Please design the fixed base of a drone's outrunner motor. Depths run down from its flat upper face, on the rotor's axis.

Two 698 bearings (8 × 19 × 6 mm) lie at depths 3 to 9 and 12 to 18; a 0.8 mm wave spring sits under the upper one. The stator, bore 24.05 mm and 9 mm thick, starts at depth 8.5. The spinning ring is 67 mm across and starts at depth 5.8.

The pod above takes four M3 screws on 26 × 46 mm. The speed controller's board lies 1 mm above the face, on M2 screws at (23.5, ±7.5) and (-24.5, ±9.3), and gives its heat to the base through a 1.25 mm thermal pad, squeezed into that gap. Motor leads pass at x -26 through a grommet for a 12 × 6 mm slot in a 2.5 mm wall. A plastic antenna mast also stands on the face; the stub of its moulding gate needs 1 mm of room at x 13 to 22, y 9 to 14.6.

Loads: 44 N of upward thrust, 1.3 N m, 4,500 rpm. It gets wet. Four per aircraft, 60,000 a year.

Heat, bearing seats and volume together lead to die-cast A380: it conducts the controller's heat, and only the seats and threads need cutting. A380 corrodes in the wet, so the casting is painted, all but its seats and threads.

The disc is 2.5 mm thick, as the grommet wants, and 68 mm across. A rim at its edge stiffens it and ends 0.8 mm above the spinning ring, which it covers. Eight windows save weight and let air through.

The hub is turned to 24 mm, with a shoulder for the stator. Inside, a 2.2 mm land parts the bearings. Thrust pushes the rotor up, so the lower bearing is pressed into an 18.99 mm seat and bears on that land from below. The upper seat is 19.01 mm, so that bearing can slide on its spring.

Bosses under the four M3 holes give 4.5 mm of thread where the disc alone has 2.5. Low posts hold the board 1 mm up, and shallow recesses clear its soldered leads and the mast's gate.

The model, in CadQuery:

```python
"""Motor base. The rotor's axis is z; the flat upper face lies at z = -29, so a depth d lies at z = -29 - d."""

import cadquery as cq

MOTOR_R, BASE_TOP, BASE_FLOOR, BASE_RIM = 34, -29, -31.5, -34
MOTOR_SCREWS = [(x, y) for x in (-13, 13) for y in (-23, 23)]
HUB_D = 24
HUB_END = -47
BEARING_TOP = -32
BEARING_D = 19
BEARING_WIDE = 6
BEARING_SEAT, FLOATING_SEAT, PRELOAD = BEARING_D - 0.01, BEARING_D + 0.01, 0.8  # the lower bearing is pressed in; the upper one floats on a wave spring
LAND_TOP, LAND_END, LAND_R = BEARING_TOP - BEARING_WIDE - PRELOAD, HUB_END + BEARING_WIDE, 7.8  # the shoulder between the outer rings
STATOR_TOP = -37.5
PHASE_WINDOW = (-29, -23, -6, 6, 2)  # for the winding's leads
ESC_Z = -28
ESC_SCREWS = [(x, k * y) for x, y in ((23.5, 7.5), (-24.5, 9.3)) for k in (-1, 1)]
BULK_X = -3
AERIAL_X = 18
HEADER_X = 21.5
PHASE_X = -14
SUPPLY_X = 12.5


def level(z):
    return cq.Workplane("XY", origin=(0, 0, z))


def polygon(points):
    return cq.Sketch().polygon([*points, points[0]])


def pad(x0, x1, y0, y1, r, z0, z1, draft):
    """An extrusion from z0 to z1 that narrows by the draft."""
    shape = cq.Sketch().rect(x1 - x0, y1 - y0).vertices().fillet(r)
    return cq.Workplane("XY", origin=((x0 + x1) / 2, (y0 + y1) / 2, z0)).placeSketch(shape).extrude(z1 - z0, taper=draft)


def turned(profile):
    """A profile of (radius, height) revolved about the z axis."""
    return cq.Workplane("XZ").polyline(profile).close().revolve(360, (0, 0, 0), (0, 1, 0))


def lead_recesses():
    """Room under the speed controller's soldered leads and the stub of the antenna mast's moulding gate"""
    room = cq.Workplane("XY")
    for shape in ((PHASE_X - 2.2, PHASE_X + 2.2, -10, 10, 2), (SUPPLY_X - 4.6, SUPPLY_X + 3.2, -5.2, 11, 2), (AERIAL_X - 5, AERIAL_X + 4, 9, 14.6, 1),
                  (BULK_X - 4.5, BULK_X + 4.5, 6, 12.6, 1.5), (HEADER_X - 1.6, HEADER_X + 1.6, -4.6, 4.6, 1)):
        room = room.union(pad(*shape, BASE_TOP, BASE_TOP - 1, 10))
    return room


def base_casting():
    windows = (
        level(BASE_FLOOR)
        .placeSketch(
            polygon([(-8, 18), (-1.2, 18), (-1.2, 31), (-10, 29.4), (-8, 24)])
            .vertices("<Y or >Y or >>Y[-2]").fillet(1.5)
            .reset().vertices(cq.selectors.NearestToPointSelector((-8, 24, 0))).fillet(2),
            polygon([(-25.5, 17.6), (-17, 17.6), (-18.2, 25.4)]).vertices().fillet(1),
        )
        .extrude(BASE_TOP - BASE_FLOOR, taper=3)
        .mirror("XZ", union=True)
        .mirror("YZ", union=True)
    )
    profile = (
        polygon([(BEARING_D / 2 - 0.3, BASE_TOP), (MOTOR_R, BASE_TOP), (MOTOR_R, BASE_FLOOR), (MOTOR_R - 0.15, BASE_RIM), (MOTOR_R - 2.2, BASE_RIM), (MOTOR_R - 2.4, BASE_FLOOR),
                 (HUB_D / 2 + 1.5, BASE_FLOOR), (HUB_D / 2 + 1.2, STATOR_TOP - 0.4), (HUB_D / 2 + 0.6, STATOR_TOP - 0.4), (HUB_D / 2 + 0.3, HUB_END), (BEARING_D / 2 - 0.3, HUB_END), (BEARING_D / 2 - 0.5, LAND_END - 0.4),
                 (LAND_R + 0.2, LAND_END - 0.4), (LAND_R, LAND_TOP + 0.4), (BEARING_D / 2 - 0.7, LAND_TOP + 0.4)])
        .vertices(cq.selectors.NearestToPointSelector((MOTOR_R - 2.4, BASE_FLOOR, 0))).fillet(0.5)
        .reset().vertices(cq.selectors.NearestToPointSelector((HUB_D / 2 + 1.5, BASE_FLOOR, 0))).fillet(1)
    )
    return (
        cq.Workplane("XZ").placeSketch(profile).revolve(360, (0, 0, 0), (0, 1, 0))
        .union(level(BASE_FLOOR).pushPoints(MOTOR_SCREWS).circle(7 / 2).extrude(BASE_RIM + 0.5 - BASE_FLOOR, taper=3))
        .union(level(BASE_TOP).pushPoints(ESC_SCREWS).circle(4.6 / 2).extrude(ESC_Z - BASE_TOP, taper=3))
        .cut(windows)
        .cut(lead_recesses())
        .cut(pad(*PHASE_WINDOW, BASE_FLOOR, BASE_TOP, 3))
    )


upper_bore = turned([(0, LAND_TOP), (FLOATING_SEAT / 2, LAND_TOP), (FLOATING_SEAT / 2, BASE_TOP - 0.4), (FLOATING_SEAT / 2 + 0.4, BASE_TOP), (0, BASE_TOP)])
hub_turning = turned([(0, LAND_END), (BEARING_SEAT / 2, LAND_END), (BEARING_SEAT / 2, HUB_END + 0.4), (BEARING_SEAT / 2 + 0.4, HUB_END), (HUB_D / 2 - 0.5, HUB_END), (HUB_D / 2, HUB_END + 0.5),
                      (HUB_D / 2, STATOR_TOP), (15, STATOR_TOP), (15, HUB_END - 2), (0, HUB_END - 2)])

result = (
    base_casting()
    .cut(upper_bore)
    .cut(hub_turning)
    .cut(level(BASE_TOP).pushPoints(MOTOR_SCREWS).circle(3 / 2).extrude(BASE_RIM - 1 - BASE_TOP))
    .cut(level(ESC_Z).pushPoints(ESC_SCREWS).circle(2 / 2).extrude(BASE_RIM - ESC_Z))
)
```
